Each blade of a folding propeller swings on a pivot between a yoke below and a strap above. Design the pivot. Datum: the yoke's underside, z up.
- Yoke: 7 mm thick, 10 mm bore, with a recess below, 14 mm across and 1.6 deep. The yoke lies flat on the motor's hub, so nothing may stand out below.
- Blade root: 10 mm bore, z 9 to 19, between nylon washers. It has to turn freely.
- Strap: underside at z 21.7, with a 10 mm recess 2 mm deep. An M6 x 12 screw comes down through the 2 mm of strap above that recess.
- The blade pulls sideways with 4.1 kN at full speed, and the load comes and goes with each flight.
- The pivot must stay in the yoke when the blade is taken off.
- 16,000 a year, in spray and dust.

Held only in the yoke, a 10 mm pivot would bend to about 300 MPa under 4.1 kN. So the pivot reaches into the strap's recess as well and is held at both ends. The M6 screw then only keeps the strap on.

It is a sleeve nut, turned from 303 stainless bar. Its head is 13 mm across and 1.5 high, and is sunk 0.1 mm inside the yoke's underside. Next comes a seat of 10.04 mm, 4.9 long, pressed into the yoke's 10 mm bore so that the pivot stays put. The rest is 9.9 mm, free in the blade and the strap.

The shank is 22.1 mm long and fills the strap's 2 mm recess. The thread, tapped 14 mm deep from the top, takes 10 mm of screw. At mid-blade, with the thread cut away, bending is about 13,700 N mm over 82 mm³, or 167 MPa.

CAD program (FreeCAD, mm):

```python
"""Blade sleeve. A sleeve nut, pressed into the yoke from below and seated in the strap: it takes the blade's pull in double shear, and the screw only holds the strap on.

Drawn upside down: z = 0 is the head's shoulder, which sits 1.6 above the yoke's underside, and the shank runs toward -z."""

import FreeCAD as App
import Part
from FreeCAD import Vector

LEAD_IN = 0.5
PITCH = {3: 0.5, 4: 0.7, 5: 0.8, 6: 1, 47.8: 2.309}
END_THREAD = (6, 18, 14)  # in the sleeve's tip: thread, drilled and tapped depth
YOKE_T = 7
BLADE_ROOT = (38, 10)
BLADE_BORE, BLADE_WASHER, WAVE_GAP = 10, (20, 10.5, 2), 0.7  # the wave washer is 0.25 thick and 1.4 high when free
BLADE_STACK = BLADE_ROOT[1] + 2 * BLADE_WASHER[2] + WAVE_GAP
SLEEVE_HEAD, SLEEVE_SUNK, SLEEVE_PLAY, STRAP_RECESS = (13, 1.5), 1.6, 0.1, 2


def turned(profile):
    """Revolves (radius, height) points about the z axis."""
    points = [Vector(x, 0, z) for x, z in profile]
    face = Part.Face(Part.makePolygon(points + points[:1]))
    return face.revolve(Vector(0, 0, 0), Vector(0, 0, 1), 360)


def drill(d, depth, thread):
    """A tapped hole that runs from the origin toward +z; thread: how deep it is tapped."""
    core = (d - PITCH[d]) / 2
    return turned([(0, 0), (d / 2, 0), (d / 2, thread), (core, thread), (core, depth), (0, depth + 0.6 * core)])


SLEEVE_SHANK, SLEEVE_SEAT = YOKE_T - SLEEVE_SUNK + BLADE_STACK + STRAP_RECESS, (BLADE_BORE + 0.04, YOKE_T - SLEEVE_SUNK - LEAD_IN)

r, (head, high), (seat, length), tip = (BLADE_BORE - SLEEVE_PLAY) / 2, SLEEVE_HEAD, SLEEVE_SEAT, -SLEEVE_SHANK
sleeve = turned([(0, high), (head / 2 - 0.5, high), (head / 2, high - 0.5), (head / 2, 0), (seat / 2, 0), (seat / 2, -length), (r, -length - 0.5), (r, tip + 0.5), (r - 0.5, tip), (0, tip)])
sleeve = sleeve.cut(drill(*END_THREAD).translated(Vector(0, 0, tip)))

result = sleeve
Part.show(result)
```
